- Cross beam at each end of an airport dolly's chassis. It joins the two main rails and carries the ends of the side rails. 50 a year.
- Datum: vehicle centreline and the beam's own middle height.
- Main rails, 60 mm wide by 120 mm high, butt against its inner face at ±350 mm, at the same height.
- Ties from the bumper, 40 × 80 mm, butt against its outer face at ±870 mm.
- Side rails rest on top from ±882 mm outward. A container rolling on over the deck edge puts 2.3 kN there.
- Skirts hang at ±900 mm.
- M6 screws enter the outer face at ±440 and ±740 mm, 15 mm up, and at ±145 mm, 15 and 41 mm up. Two more enter the inner face at ±165 mm, at middle height.
- Outdoors, with road spray.

The beam works as a cantilever outside each main rail. With 2.3 kN at 890 mm and the rail's outer face at 380 mm, the moment is 2,300 × 510 = 1.17 kNm.

I take the rails' own size, 60 × 120 × 4 mm tube in S355, standing upright. Its modulus is 40,100 mm³, so the stress is 29 MPa and leaves plenty for bumps. The equal height lets the rails butt flush top and bottom, and the shop stocks one section for both.

The tube is sawn to 1,794 mm, which leaves 3 mm to each skirt. Its holes are drilled in a jig.

A 4 mm wall is thin for M6 threads that are undone in service, and nobody can hold a nut inside. So each screw gets a 9 mm hole for a rivet nut, through the near wall only: eight in the outer face, two in the inner.

The part in build123d (millimetres):

```python
"""End member."""

from build123d import *

X, Y, Z = Vector(1, 0, 0), Vector(0, 1, 0), Vector(0, 0, 1)
BOTH = (1, -1)
CUT = Mode.SUBTRACT
RIVET_NUT = {4: (6, 10, 4.5), 5: (7, 12, 5.5), 6: (9, 14, 6), 8: (11, 16, 6)}  # hole, length and the part of it without thread
RIVET_HOLE = {d: sizes[0] for d, sizes in RIVET_NUT.items()}
FRAME_TOP = 397
BIG_TUBE = (60, 120, 4)
FRAME_X = 897
RAIL_Z = FRAME_TOP - BIG_TUBE[1] / 2
HUB_SCREW_X = 165
PAN_SCREWS = [(s * x, 352) for s in BOTH for x in (440, 740)]
NOSE_SCREWS = [(s * 145, z) for s in BOTH for z in (352, 378)]


def on(point, way=Z):
    """The place at a point whose z points along way; its y points up where it can."""
    way = Vector(way)
    return Location(Plane(Vector(point), x_dir=X if abs(way.Z) > 0.99 else Z.cross(way), z_dir=way))


def bosses(d, points, way, length, mode=Mode.ADD):
    with Locations(*[on(p, way) for p in points]):
        Cylinder(d / 2, length, align=(Align.CENTER, Align.CENTER, Align.MIN), mode=mode)


def holes(d, points, way, depth):
    bosses(d, points, way, depth, CUT)


def tube(axis, section, length):
    """Hollow section about the origin. Its first size lies level (along y if the tube stands upright)."""
    level, high, wall = section
    plane, sizes = {"X": (Plane.YZ, (level, high)), "Y": (Plane.ZX, (high, level)), "Z": (Plane.XY, (high, level))}[axis]
    with BuildSketch(plane) as sketch:
        RectangleRounded(*sizes, 2 * wall)
        RectangleRounded(sizes[0] - 2 * wall, sizes[1] - 2 * wall, wall, mode=CUT)
    extrude(sketch.sketch, length / 2, both=True)


with BuildPart() as member:
    tube("X", BIG_TUBE, 2 * FRAME_X)
    holes(RIVET_HOLE[6], [(x, -BIG_TUBE[0] / 2, z - RAIL_Z) for x, z in PAN_SCREWS + NOSE_SCREWS], Y, 10)
    holes(RIVET_HOLE[6], [(s * HUB_SCREW_X, BIG_TUBE[0] / 2, 0) for s in BOTH], -Y, 10)

result = member.part
```
